Each of a 3.2 kg drone's four legs stands under an arm's root, so we need 12,000 a year, all alike.

Measure out and up from the inner end of the hull's pad, in the arm's upright plane. The pad is 16.6 wide and slopes up to (38, 10.9). Two vertical 2.9 mm screws enter the hull at 15 and 28 out. The ground is 120.6 down, and the foot's middle belongs 74 out. A rubber foot pushes on to the last 16.5 mm.

A separate brace ties the lower leg back to the hull. Its spine, 2.6 thick and 11.3 wide at the top, narrowing to about 9 at the foot, lies along the leg's inboard side. Two 2.2 mm screws join them at (51.5, −24.9) and (57.1, −58.5), rising 20 degrees outward. The two hull screws pass up through 6.6 mm posts on the brace, which press the leg against the pad.

A hard landing puts 100 N up into the foot and 50 N outward. The brace takes the bending from the outward part. Salt water and sun.

I use a moulded channel, open on the inboard side where the brace's spine closes it. ASA stands the sun, and 2 mm walls cool evenly.

The upright 100 N bends the leg most where it leaves the pad: 100 × 36 mm = 3.6 N m. The channel there is about 15 mm deep and 14 wide, with a section modulus near 180 mm³, so the stress is about 20 MPa, under half of what ASA bears.

The leg follows the pad, turns down at a shoulder rounded 15 mm, and leans out 9.5 degrees to the foot. Its width narrows outward by 0.9 degrees a side, which is also the draft, since the mould opens along the brace screws, 20 degrees from level. The two screw bosses lie in that same direction and need no slides. They stop 2.6 mm inside the open face, so the spine sits flush. The vertical hull holes are drilled afterwards. The back edges are rounded 4.6 mm.

The part in build123d (millimetres):

```python
"""Leg. x points outward and z up; the origin is on the ground, 1 mm inboard of the pad's inner end."""

import math
from build123d import *

LEG_HALF = 7.8
LEG_DRAFT = 0.9
LEG_WALL = 2
LEG_LEAN = 9.5
LEG_PULL = 20
LEG_TIP, LEG_APEX, LEG_SHOULDER = (1, 120.6), (39, 131.5), (62.8, 119.5)
LEG_UNDER_Z, LEG_CROOK_R, LEG_KNEE, LEG_LENGTH = 117, 34, (50.5, 107.5), 105.7
LEG_BOLTS = (16, 29)
LEG_SCREW_DOWN = (12, 46)
SPINE_T = 2.6


def tan(angle):
    return math.tan(math.radians(angle))


def polar(r, angle):
    return Vector(r * math.cos(math.radians(angle)), r * math.sin(math.radians(angle)))


def peg(at, way, d, length, draft=0.0):
    """A round boss or core pin, d across at its start; it widens by draft along the way."""
    plane = Plane(at, z_dir=way)
    if not draft:
        return Solid.make_cylinder(d / 2, length, plane)
    return Solid.make_cone(d / 2, d / 2 + length * tan(draft), length, plane)


DOWN = (0, 0, -1)


def leg_top(r):
    """The height of the slope on which a leg seats."""
    return LEG_TIP[1] + (r - LEG_TIP[0]) * (LEG_APEX[1] - LEG_TIP[1]) / (LEG_APEX[0] - LEG_TIP[0])


LEG_DOWN, LEG_OUT, LEG_WAY = polar(1, LEG_LEAN - 90), polar(1, LEG_LEAN), polar(1, LEG_PULL)
LEG_DEEP = (Vector(LEG_SHOULDER) - Vector(LEG_KNEE)).dot(LEG_OUT)
LEG_END = Vector(LEG_KNEE) + LEG_DOWN * LEG_LENGTH
LEG_INNER = [Vector(LEG_TIP[0], LEG_UNDER_Z), Vector(LEG_CROOK_R, LEG_UNDER_Z), Vector(LEG_KNEE), LEG_END]
LEG_OUTER = [LEG_END + LEG_OUT * LEG_DEEP, Vector(LEG_SHOULDER), Vector(LEG_APEX), Vector(LEG_TIP)]


def upright(p, t=0):
    return Vector(p.X, t, p.Y)


def shifted(points, by):
    """A line of points moved to its left, with mitred corners."""
    ways = [(b - a).normalized().rotate(Axis.Z, 90) for a, b in zip(points, points[1:])]
    return [p + (m + n) * (by / (1 + m.dot(n))) for p, m, n in zip(points, ways[:1] + ways, ways + ways[-1:])]


def leg_taper(inset):
    """The leg's width: it narrows outward, which is its draft."""
    with BuildPart() as wedge:
        with BuildSketch(Plane.XY.offset(-10)):
            half = [(r, LEG_HALF - inset - r * tan(LEG_DRAFT)) for r in (-30, 100)]
            Polygon(*[(r, -t) for r, t in half], *half[::-1], align=None)
        extrude(amount=160)
    return wedge.part


def leg_body(inset):
    """The leg as a solid, or with inset the channel in it, which is open inward and at both ends."""
    outer = shifted(LEG_OUTER, inset)
    inner = shifted(LEG_INNER, -inset)
    if inset:
        outer[0], inner[-1] = outer[0] + LEG_DOWN, inner[-1] + LEG_DOWN
        outer[-1], inner[0] = outer[-1] + (outer[-1] - outer[-2]) * 0.04, inner[0] - Vector(1, 0)
    with BuildPart() as body:
        with BuildSketch(Plane.XZ) as side:
            Polygon(*inner, *outer, align=None)
            fillet(side.vertices().sort_by_distance(outer[1])[0], 15 - inset)
        extrude(amount=10, both=True)
        add(leg_taper(inset), mode=Mode.INTERSECT)
        back = Wire.make_polygon([upright(p) for p in outer[:3]], close=False)
        fillet([e for e in body.edges() if abs((e % 0.5).Y) < 0.5 and back.distance_to(Vector((e @ 0.5).X, 0, (e @ 0.5).Z)) < 2.5 and e.length > 8], 4.6 - inset)
    return body.part


def leg_screws():
    """Where the two screws that hold the brace cross the leg's open side."""
    return [upright(Vector(LEG_KNEE) + LEG_DOWN * d) for d in LEG_SCREW_DOWN]


def leg_band(near, far):
    """What lies between two depths from the leg's open side."""
    points = [*shifted(LEG_INNER, near), *shifted(LEG_INNER, far)[::-1]]
    return Solid.extrude(Face(Wire.make_polygon([upright(p, -10) for p in points])), (0, 20, 0))


def leg_moulding():
    way = upright(LEG_WAY)
    with BuildPart() as leg:
        add(leg_body(0))
        add(leg_body(LEG_WALL), mode=Mode.SUBTRACT)
        add([peg(p, way, 4.6, LEG_DEEP - 1, 1).cut(leg_band(-3, SPINE_T)) for p in leg_screws()])
        add([peg(p, way, 1.8, LEG_DEEP - 2.2, -0.3) for p in leg_screws()], mode=Mode.SUBTRACT)
    return leg.part


with BuildPart() as leg:
    add(leg_moulding())
    add([peg((r, 0, leg_top(r) + 2), DOWN, 3.2, 6) for r in LEG_BOLTS], mode=Mode.SUBTRACT)

result = leg.part
```
